The last gear of a robot servo turns the horn and the position sensor. Heights count from the underside of the lower bearing.

- Bearings: 5 mm bore from 0 to 3 mm; 6 mm bore from 12.5 to 15.5 mm. Neither may be loaded when the case is opened.
- Driving pinion: hardened, 14 teeth, module 0.5, 20°, shifted +0.4, 11 mm away; usable face from 6.25 to 9.45 mm.
- Above that, a wheel of 7.65 mm radius turns on the pinion's axis up to 12.15 mm.
- Below the pinion, a wheel of 7.95 mm radius turns on the same axis from 3.35 to 4.35 mm.
- The case leaves 8 mm of radius.
- Horn: 6 mm spline, 23 serrations, ending at 19.8 mm; M3 × 8 screw; zero position visible.
- Sensor coupling: enters from below to 7.4 mm; 3.5 mm across, with a 2 mm long D-shaped head at its top.
- 1.37 N·m at stall.
- 30,000 a year.

Wheel, journals and spline are one piece, so no joint between them has to carry 1.37 N·m. Metal injection moulding forms the serrations, the blind D seat and the cored wheel together. The 30 teeth are then hobbed, the part hardened and the journals ground to 4.99 and 5.99 mm.

Hardened stainless 420 is needed at the teeth: 183 N on a 3.2 mm face gives about 1,640 MPa of flank pressure. To save mass the wheel is hollowed from below, leaving a 1.4 mm web and a rim of about 1.3 mm under the teeth.

Above the wheel the hub is 6.4 mm across, which clears the passing wheel by 0.15 mm. Below it the shank is 5.6 mm across, which clears the lower passing wheel by 0.24 mm. Shoulders hold the shaft between the bearings with 0.15 mm of end play, and both journals slide.

Torsion at the spline root, round the M3 thread, is 56 MPa. A dot on the end face shows zero, and the D seat's flat lies opposite it.

The model, in build123d:

```python
"""Output shaft. Wheel, journals and spline in one piece, captive between the inner rings.

z = 0 is its lower end, 0.3 mm above the underside of the lower bearing. Constants that end in _Z count from
the underside of the case, 15.2 mm below that bearing.
"""

from math import acos, cos, pi, radians, sin, tan
from build123d import *

HEIGHT = 30.5
DRAFT = 0.5
COLLAR_H = 1
WALL = 1.2
THIN_WALL = 0.8
ROOT_R = 0.3
LEAD_IN = 0.3
DECK_Z = 17.7  # top of the gear deck
END_PLAY, FILM = 0.1, 0.05  # over each gear, and the grease under it
UPPER_BEARING, LOWER_BEARING = (6, 10, 3), (5, 9, 3)  # MR106ZZ and MR95ZZ: bore, outside, width
LOWER_BEARING_Z = 15.2
OUTPUT_WHEEL = (0.5, 30, 0.04)
PRESSURE_ANGLE, SHIFT, ADDENDUM = 20, 0.4, 0.9  # pinion +SHIFT, wheel -SHIFT; short teeth leave the pinion a land of 0.57 modules
BUSH_LEN = 2
EDGE_BREAK = 0.1
WHEEL_GAP = 0.3  # between wheels that pass over each other: more than two gears can float
FIRST_WHEEL_W = 1
SECOND_WHEEL_W = 1.3
OUTPUT_WHEEL_W = 3.2
SHAFT_Z, SHANK_D, HUB_D, JOURNAL_PLAY = 15.5, 5.6, 6.4, 0.01  # the output slides into both bearings
RIM_BORE, WEB_T = 10.8, 1.4  # the output wheel is cored from below
COUPLING_D = 3.5
COUPLING_FLAT = 1.3
COUPLING_PRESS = 0.04
HEAD_LEN = 2
JAW_LEN = 5
JAW_ROOM_D = 3.75
SPLINE_TEETH, SPLINE_D, SPLINE_ROOT_D, SPLINE_LAND = 23, 5.95, 5.2, 0.15
SPLINE_Z, SPLINE_TOP_Z, SPLINE_CHAMFER = 31.3, 35, 0.35
HORN_THREAD_D, HORN_THREAD_PITCH, HORN_SINK_D = 3, 0.5, 3.5
HORN_THREAD_DEPTH, HORN_DRILL_DEPTH = 7.5, 9
DOT_R, DOT_D, DOT_DEPTH = 2.2, 0.45, 0.3


def tip_d(gear, shift):
    return gear[0] * (gear[1] + 2 * ADDENDUM + 2 * shift)


def root_d(gear, shift):
    return gear[0] * (gear[1] - 2.5 + 2 * shift)


def polar(r, angle):
    return r * cos(angle), r * sin(angle)


MOTOR_Z = DECK_Z - WALL
FIRST_Z = MOTOR_Z + BUSH_LEN + FILM
SECOND_Z = FIRST_Z + FIRST_WHEEL_W + WHEEL_GAP
THIRD_Z = OUTPUT_WHEEL_Z = SECOND_Z + SECOND_WHEEL_W + WHEEL_GAP
UPPER_BEARING_Z = HEIGHT + COLLAR_H - THIN_WALL - UPPER_BEARING[2]
SHAFT_LEN, COUPLING_Z = SPLINE_TOP_Z - SHAFT_Z, SHAFT_Z + END_PLAY
DOWN = (Align.CENTER, Align.CENTER, Align.MAX)


def level(z):
    return Plane.XY.offset(z)


def tooth_outline(gear, shift):
    """Involute teeth with round roots; one tooth points along +x."""
    module, teeth, thinning = gear
    alpha, pitch = radians(PRESSURE_ANGLE), 2 * pi / teeth
    base_r, tip_r, root_r = module * teeth / 2 * cos(alpha), tip_d(gear, shift) / 2, root_d(gear, shift) / 2
    foot_r = max(base_r, root_r + 0.25 * module)

    def half_angle(r):
        roll = acos(base_r / r)
        return (pi / 2 + 2 * shift * tan(alpha) - thinning / module) / teeth + tan(alpha) - alpha - tan(roll) + roll

    flank = [(r, half_angle(r)) for r in (foot_r, 0.55 * foot_r + 0.45 * tip_r, tip_r)]
    rising, falling = [polar(r, -h) for r, h in flank], [polar(r, h) for r, h in flank[::-1]]
    with BuildLine(mode=Mode.PRIVATE) as tooth:
        ThreePointArc(*rising)
        ThreePointArc(rising[-1], (tip_r, 0), falling[0])
        ThreePointArc(*falling)
        ThreePointArc(falling[-1], polar(root_r, pitch / 2), polar(foot_r, pitch - flank[0][1]))
    with BuildSketch(mode=Mode.PRIVATE) as outline:
        make_face([edge.rotate(Axis.Z, 360 * k / teeth) for k in range(teeth) for edge in tooth.edges()])
    return outline.sketch


def serration_outline():
    """The section of the spline; one tooth points along +x."""
    pitch, tip_r, root_r = 2 * pi / SPLINE_TEETH, SPLINE_D / 2, SPLINE_ROOT_D / 2
    tip, root = SPLINE_LAND / 2 / tip_r, pitch / 2 - SPLINE_LAND / 2 / root_r
    tooth = ((root_r, -root), (tip_r, -tip), (tip_r, tip), (root_r, root))
    with BuildSketch(mode=Mode.PRIVATE) as outline:
        Polygon(*[polar(r, k * pitch + a) for k in range(SPLINE_TEETH) for r, a in tooth], align=None)
    return outline.sketch


def d_outline(diameter, flat):
    """A circle with one flat, at that distance toward +x."""
    with BuildSketch(mode=Mode.PRIVATE) as outline:
        Circle(diameter / 2)
        with Locations((flat, 0)):
            Rectangle(diameter, diameter, align=(Align.MIN, Align.CENTER), mode=Mode.SUBTRACT)
    return outline.sketch


def half_section(points):
    """A closed (radius, height) outline, to be revolved about z."""
    with BuildSketch(Plane.XZ, mode=Mode.PRIVATE) as section:
        with BuildLine():
            Polyline(*points, close=True)
        make_face()
    return section.sketch


def drafted_pocket(face, depth):
    """The room above a level face, narrowing by the draft, with a radius round its ceiling."""
    with BuildPart(mode=Mode.PRIVATE) as pocket:
        extrude(face, amount=depth, dir=(0, 0, 1))
        draft([f for f in pocket.faces() if abs(f.normal_at().Z) < 0.5], level(face.center().Z), DRAFT)
        fillet(pocket.edges().group_by(Axis.Z)[-1], ROOT_R)
    return pocket.part


def journal_profiles():
    """The output shaft's two journals as (radius, height), each from its free end to its shoulder."""
    lower_r, upper_r = (LOWER_BEARING[0] - JOURNAL_PLAY) / 2, (UPPER_BEARING[0] - JOURNAL_PLAY) / 2
    lower_z, upper_z = LOWER_BEARING_Z + LOWER_BEARING[2] + FILM - SHAFT_Z, UPPER_BEARING_Z - END_PLAY - SHAFT_Z
    return ([(lower_r - LEAD_IN, 0), (lower_r, LEAD_IN), (lower_r, lower_z), (SHANK_D / 2, lower_z)],
            [(upper_r, SPLINE_Z - SHAFT_Z), (upper_r, upper_z), (HUB_D / 2, upper_z)])


lower, upper = journal_profiles()
wheel_z, spline_z, lean = OUTPUT_WHEEL_Z - SHAFT_Z, SPLINE_Z - SHAFT_Z, tan(radians(DRAFT))
web_z, seat_z = wheel_z + OUTPUT_WHEEL_W - WEB_T, COUPLING_Z + JAW_LEN - SHAFT_Z
run_out = upper[0][0] - SPLINE_ROOT_D / 2 + EDGE_BREAK
turned = half_section([(0, 0), *lower, (SHANK_D / 2 + (web_z - lower[-1][1]) * lean, web_z), (HUB_D / 2, web_z), *upper[::-1],
                       (upper[0][0] - run_out, spline_z + run_out), (0, spline_z + run_out)])
crown = half_section([(0, spline_z), (SPLINE_D, spline_z), (SPLINE_D / 2 + EDGE_BREAK, SHAFT_LEN - SPLINE_CHAMFER - EDGE_BREAK),
                      (SPLINE_D / 2 - SPLINE_CHAMFER, SHAFT_LEN), (0, SHAFT_LEN)])
teeth, serrations = tooth_outline(OUTPUT_WHEEL, -SHIFT), serration_outline()
seat = d_outline(COUPLING_D - COUPLING_PRESS, COUPLING_FLAT - COUPLING_PRESS / 2)
with BuildPart() as shaft:
    # spline, chamfered at its end
    with BuildSketch(level(spline_z)):
        add(serrations)
    extrude(amount=SHAFT_LEN - spline_z)
    revolve(crown, Axis.Z, mode=Mode.INTERSECT)
    # wheel, cored from below, and the shaft, on whose upper journal the serrations run out
    with BuildSketch(level(wheel_z)):
        add(teeth)
    extrude(amount=OUTPUT_WHEEL_W)
    with BuildSketch(level(wheel_z), mode=Mode.PRIVATE) as hollow:
        Circle(RIM_BORE / 2)
    add(drafted_pocket(hollow.sketch.face(), web_z - wheel_z), mode=Mode.SUBTRACT)
    revolve(turned, Axis.Z)
    # M3 for the horn screw, and the index dot
    with Locations((0, 0, SHAFT_LEN)):
        CounterSinkHole(HORN_THREAD_D / 2, HORN_SINK_D / 2, HORN_THREAD_DEPTH, 90)
        Cylinder((HORN_THREAD_D - HORN_THREAD_PITCH) / 2, HORN_DRILL_DEPTH, align=DOWN, mode=Mode.SUBTRACT)
    with Locations((-DOT_R, 0, SHAFT_LEN)):
        Cylinder(DOT_D / 2, DOT_DEPTH, align=DOWN, mode=Mode.SUBTRACT)
    # room for the coupling's jaws, and the seat of its head, whose flat lies opposite the dot
    with BuildSketch():
        Circle(JAW_ROOM_D / 2)
    extrude(amount=seat_z, taper=DRAFT, mode=Mode.SUBTRACT)
    with BuildSketch(level(seat_z)):
        add(seat)
    extrude(amount=HEAD_LEN, mode=Mode.SUBTRACT)

result = shaft.part
```
